Lower leg and paw of a toy dog, left rear, outer half: a chunky puppy's paw with toes. From the ankle centre, x to the tail, z up, y outward from the parting (mm):

- Ball housing: drum 39 across about (−0.5, −5.5), 10.5 deep. Its face has 3.1 holes at (13.5, −2) and (−8, 5). The ball meets the floor at z −27.7.
- Knee link: comes from the hip at (−22.5, 80), its axis tilted 24°. 48 down that axis it spans −3.7 to 16.3 and is 9.0 deep; at 40.8, −11.3 to 16.1 and 10.3. It ends on the line (−3, 33) to (17, 47), with 3.5 holes at (1, 40) and (7, 44).
- Ankle trim: 3 mm pegs at (0, 3) and (13, 8).
- Inner half: closes from the dog's middle, where screws may show.

A forced leg puts 6 N on the ball. Indoor floors, rough handling. 100,000 a year.

The shell clamps the knee link and the ball housing between two halves, so everything in it points along y. It is ABS, 2 mm thick, with a skin that leans 1.5° for the mould.

Two 3.4 mm pegs hold the link. The floor force acts about 70 mm below them: 6 × 0.07 = 0.42 N m. Over their 7.2 mm spacing that is 58 N, or 29 N in this half, about 3 MPa of shear in a peg. Bending rules, though: the peg at (7, 44) meets the link's wall about 5 mm from its own root, and 29 × 5 = 145 N mm on the 3.6 mm root is about 32 MPa. ABS yields at about 40 MPa, so the peg holds, but with little to spare. Two stepped pegs with 3 mm tips locate the housing and bear on its face.

Three 4.8 mm posts take 2.2 mm screws from the inner side: at the toes, at the heel and just below the knee, where the link tries to spread the halves. The outside stays clean.

The sole is flat at z −11.5, well clear of the floor. Toe lobes and two shallow stripes give the paw its look, and 3.1 mm holes take the trim's pegs.

The model, in CadQuery:

```python
"""Left shank outer. Origin, x and z are the brief's; the brief's outward y is -y here."""

import math
import cadquery as cq

WALL = 2.0
SINK, LEAN = 1.5, 0.026  # a half skin runs this far past its parting, and leans in by 1.5 degrees
DRAFT = 0.8  # degrees, on posts, ribs and bores
GAP = 0.15
SMALL = 2.2  # tapping screws
PILOT = 1.75  # at the mouth
POST = 4.8
SPIGOT = 1.0  # a post enters its well this far
HIP = (-22.5, 80)  # x, z from the ankle centre, with the sole level
KNEE = 24  # upper leg against the paw's upright
LINE_DEPTH = 0.45
SLEEVE = ((-25, -16.3, 16.3, 10.7, 2.5, 0), (-18, -16.3, 16.3, 10.5, 2.5, 0), (-9, -16, 16, 10, 2.5, 0))
LINKS = ((-55, 2, 16, 6.5, 2.3, 0), (-48, -3, 16.5, 9.2, 2.4, 0), (-41, -12, 16, 10.5, 2.5, 0), (-33, -16.5, 16.3, 10.8, 2.5, 0), *SLEEVE)
LINK_END = ((-3, 33), (17, 47))  # in the paw's frame
LINK_PEGS = ((1, 40), (7, 44))
SOLE_Z = -11.5
PAW = ((-16, -23, 11, 15, 2.6, 0), (-8, -27, 22, 19, 2.6, 0), (2, -28, 29, 21.3, 2.6, 0), (13, -30, 31, 19.5, 2.5, 0), (22, -15, 31, 17.5, 2.4, 0))
SHINS = (*PAW, (31, -7.5, 31, 17, 2.3, 0), (42, -7, 30, 16, 2.3, 0), (53, 3, 25, 11.5, 2.1, 0), (53, 13, 15, -0.5, 2, 0))
TOES = (((-16, -32, -20, 9, 2.2, 0), (-8, -38, -16, 13.5, 2.2, 0), (1, -37, -16, 13.5, 2.2, 0), (7.5, -32, -20, 8, 2.1, 0), (7.5, -27, -25, -0.5, 2, 0)),
        ((-17, -30, -12, 18, 2.6, 0), (-8, -34.5, -9, 22, 2.6, 0), (0, -34, -10, 22, 2.6, 0), (5.5, -28.5, -15, 16, 2.4, 0), (5.5, -23, -21, -0.5, 2, 0)))
STRIPES, STRIPE_TURN = ((-13.5, 15.5), (-6, 21)), 147
SHIN_SCREWS = ((-27.5, -4.7), (23, 14), (11, 29))
COVER_PEGS = ((0, 3), (13, 8))
HOUSING, HOUSING_R, HOUSING_W = (-0.5, -5.5), 19.5, 10.5
CASE_PEGS = ((13.5, -2), (-8, 5))


def reach(start, length, degrees):
    turn = math.radians(degrees)
    return start[0] + length * math.cos(turn), start[1] + length * math.sin(turn)


def bearing(start, end):
    return math.degrees(math.atan2(end[1] - start[1], end[0] - start[0]))


ARM = cq.Location((HIP[0], 0, HIP[1]), (0, 1, 0), -KNEE)  # the upper leg's frame in the paw's


def faired(rows, t):
    """The row at t on a smooth batten laid along the rows."""
    k = min(max(int(t), 0), len(rows) - 2)
    u = t - k
    before = rows[k - 1] if k else [2 * a - b for a, b in zip(rows[0], rows[1])]
    after = rows[k + 2] if k + 2 < len(rows) else [2 * a - b for a, b in zip(rows[-1], rows[-2])]
    weights = (1 - u) ** 3, 3 * u**3 - 6 * u * u + 4, -3 * u**3 + 3 * u * u + 3 * u + 1, u**3
    return [sum(w * v for w, v in zip(weights, column)) / 6 for column in zip(before, rows[k], rows[k + 1], after)]


def spot(rows, t, turn):
    along, low, high, height, full, egg = faired(rows, t)
    radius = (abs(math.cos(turn)) ** full + abs(math.sin(turn)) ** full) ** (-1 / full)
    u, up = radius * math.cos(turn), radius * math.sin(turn) * (height + SINK)
    half = (high - low) / 2 - LEAN * up
    return cq.Vector(along, (low + high) / 2 + half * (u + egg * (1 - u * u)), up - SINK)


def limb(rows, inset=0):
    """The outer half of a solid lofted along the rows; inset moves its face inward."""
    sections, count, last = [], 16, 3 * (len(rows) - 1)
    for k in range(last + 1):
        points = []
        for j in range(count + 1):
            turn = j / count * math.pi
            p, ahead, beside = (spot(rows, k / 3 + dt, turn + du) for dt, du in ((0, 0), (1e-4, 0), (0, 1e-4)))
            p = p + (ahead - p).cross(beside - p).normalized() * inset
            points.append([p.x, p.y, -SINK - inset / 20 if j in (0, count) else p.z])
        if k in (0, last):
            points = [[points[count // 2][0] + (inset / 20 if k else -inset / 20), *p[1:]] for p in points]
        points = [cq.Vector(b, -c, a) for a, b, c in points]
        line = cq.Edge.makeSpline(points, parameters=list(range(count + 1)))
        sections.append(cq.Wire.assembleEdges([line, cq.Edge.makeLine(points[-1], points[0])]))
    return cq.Solid.makeLoft(sections)


def across(point, start, end, diameter, draft=0):
    """A round boss or hole that runs outward along y, measured from the parting; with draft in degrees it grows along its way."""
    origin, way, length = cq.Vector(point[0], -start, point[1]), cq.Vector(0, -1, 0), end - start
    if draft:
        rod = cq.Solid.makeCone(diameter / 2, diameter / 2 + length * math.tan(math.radians(draft)), length, origin, way)
    else:
        rod = cq.Solid.makeCylinder(diameter / 2, length, origin, way)
    return rod.rotate(origin, origin + way, 37)


def beyond(start, way):
    """All that lies past a plane."""
    return cq.Workplane(cq.Plane(start, normal=way)).box(500, 500, 300, centered=(True, True, False))


def group(solids):
    return cq.Workplane().newObject(list(solids))


def fused(solids):
    return cq.Workplane().union(group(solids))


def post(point):
    """A screw post that grows outward from the parting."""
    return across(point, -SPIGOT, 25 - SPIGOT, POST, DRAFT)


def pilot(point, depth):
    return [across(point, -SPIGOT, depth, PILOT, -DRAFT), across(point, -SPIGOT, 0.35 - SPIGOT, SMALL + 0.2, -45)]


def link_end(grow=0):
    """What lies below the link's open end, in the paw's frame."""
    a, b = LINK_END
    x, z = reach((0, 0), 1, bearing(a, b) - 90)
    return beyond((a[0] + x * grow, 0, a[1] + z * grow), (x, 0, z))


def sole(rise=0):
    return beyond((0, 0, SOLE_Z + rise), (0, -LEAN, -1))


room = fused(limb(lobe, WALL) for lobe in (SHINS, *TOES)).cut(sole(WALL))

toe_boss = cq.Workplane(obj=post(SHIN_SCREWS[0])).intersect(cq.Workplane(obj=limb(TOES[1], 0.7)))

bosses = fused(
    [post(p) for p in SHIN_SCREWS[1:]]
    + [across(p, 6, 20, 3.4, DRAFT) for p in LINK_PEGS]
    + [across(p, HOUSING_W, 25, 4.4, DRAFT) for p in CASE_PEGS]
    + [across(p, HOUSING_W - 1.4, HOUSING_W + 1, 3) for p in CASE_PEGS]
).intersect(cq.Workplane(obj=limb(SHINS, 0.7)))

stripes = (
    cq.Workplane("XZ")
    .pushPoints([reach(p, 10, STRIPE_TURN) for p in STRIPES])
    .slot2D(20 + 1.8, 1.8, STRIPE_TURN)
    .extrude(25)
    .cut(cq.Workplane(obj=limb(SHINS, LINE_DEPTH)))
)

link_port = cq.Workplane(obj=limb(LINKS, -GAP).moved(ARM)).cut(link_end(0.2))
housing_port = across(HOUSING, -1, HOUSING_W + 0.2, 2 * (HOUSING_R + 0.25), -1)

result = (
    fused(limb(lobe) for lobe in (SHINS, *TOES))
    .cut(sole())
    .cut(room)
    .cut(beyond((0, 0, 0), (0, 1, 0)))
    .cut(stripes)
    .cut(link_port)
    .cut(group([housing_port]))
    .union(group(toe_boss.solids().vals() + bosses.solids().vals()))
    .cut(group(across(p, 12, 25, 3.1) for p in COVER_PEGS))
    .cut(group(hole for p in SHIN_SCREWS for hole in pilot(p, 9)))
)
```
